Users of a lab centrifuge press its keys, stroke its touch wheel and read its two displays through this skin. Origin: middle of the sloping control face; x right, y up the slope, millimetres.

- It lies in a recess 0.3 deep with top corners (±119.6, 37.6), sides that turn inward near (±118, −5) on a radius of 120, lower corners near (±113, −33) rounded to 18, and a bottom edge bowed to −40.6.
- Switch buttons of 3.5 diameter stand 0.3 above the recess floor and travel 0.25 at up to 3 N. Places: (−85, −21.5), (−60.5, −21.5), (−14, −21.5), (34.5, −21.5), (34.5, 0.2), (34.5, 22); start (104.5, −2); stop (92.5, −22).
- Displays behind clear panes: 48 x 24 at (−78.3, 14), 31 x 24 at (−13.8, 14).
- Touch board, 43 diameter, at (69.5, 5); fingers must feel its edge and centre.
- Gloved hands, 70% ethanol.
- 2,000 a year.

The film has to flex at every key press and stand ethanol, so it is 0.3 mm PET. That fills the recess flush and leaves no raised edge to pick at. The outline is 0.6 mm smaller than the recess all round.

The buttons stand 0.3 mm above the recess floor, so a flat film would rest on them. Each key is therefore thermoformed 0.5 mm high, which leaves 0.2 mm of air over the button and lets a gloved finger find it. The six ordinary keys are 16 mm squares; start and stop are 15 mm discs, so they feel different. The edges slope at 45°, which keeps the stretch of the film mild.

Two raised beads, 43 and 14 mm across, mark the edge and centre of the touch wheel.

Over the displays the film is cut out, 47.5 x 24 and 30.5 x 24 mm, so the panes are read directly. Windows and outline are cut after forming.

The model, in build123d:

```python
"""Panel film. z = 0 is its underside, on the recess floor 0.3 below the control face; z points out toward the user."""

from build123d import *

FILM_T, EMBOSS = 0.3, 0.5
FILM_EDGE = [(119, 37, 1), (117.5, -5, 120), (113, -32.5, 18), (0, -43, 700)]
WINDOWS = [((-78.3, 14), (47.5, 24)), ((-13.8, 14), (30.5, 24))]
KEY_W = 16
ROUND_KEY_D = 15
SQUARE_KEYS = {"rpm": (-85, -21.5), "ramp": (-60.5, -21.5), "time": (-14, -21.5), "quick": (34.5, -21.5), "store": (34.5, 0.2), "prog": (34.5, 22)}
ROUND_KEYS = {"start": (104.5, -2), "stop": (92.5, -22)}
WHEEL_AT, WHEEL_D, WHEEL_EYE, WHEEL_BEAD = (69.5, 5), 43, 14, 2


def turned(*outline):
    """A solid of revolution about Z from corners (r, z), or (r, z, fillet)."""
    with BuildPart() as body:
        with BuildSketch(Plane.XZ):
            rounded(*outline)
        revolve()
    return body.part


def rounded(*corners):
    """Adds to the open sketch a polygon from corners (x, y), or (x, y, fillet)."""
    face = Face(Wire.make_polygon([c[:2] for c in corners]))
    for x, y, r in (c for c in corners if len(c) > 2):
        face = face.fillet_2d(r, [face.vertices().sort_by_distance((x, y))[0]])
    add(face if face.normal_at().Z > 0 else -face)


def both_sides(right):
    """The corners of an outline from those of its right half."""
    return [*right, *[(-x, *rest) for x, *rest in reversed(right) if x]]


def film_outline(grow=0):
    with BuildSketch() as outline:
        rounded(*both_sides(FILM_EDGE))
        if grow:
            offset(amount=grow)
    return outline.sketch


def film_blank():
    with BuildSketch() as blank:
        add(film_outline())
        for at, size in WINDOWS:
            with Locations(at):
                RectangleRounded(*size, 0.8, mode=Mode.SUBTRACT)
    return blank.face()


def embossing(z):
    """The raised keys and the beads round the wheel, standing on height z."""
    with BuildPart() as pads:
        with BuildSketch(Plane.XY.offset(z)):
            with Locations(*SQUARE_KEYS.values()):
                RectangleRounded(KEY_W, KEY_W, 1.5)
            with Locations(*ROUND_KEYS.values()):
                Circle(ROUND_KEY_D / 2)
        extrude(amount=EMBOSS, taper=45)
        with Locations((*WHEEL_AT, z)):
            for r in (WHEEL_EYE / 2, WHEEL_D / 2):
                add(turned((r - WHEEL_BEAD, 0), (r, 0), (r - EMBOSS, EMBOSS), (r - WHEEL_BEAD + EMBOSS, EMBOSS)))
    return pads.part


with BuildPart() as film:
    extrude(film_blank(), amount=FILM_T)
    add(embossing(FILM_T))
    add(embossing(0), mode=Mode.SUBTRACT)

result = film.part
```
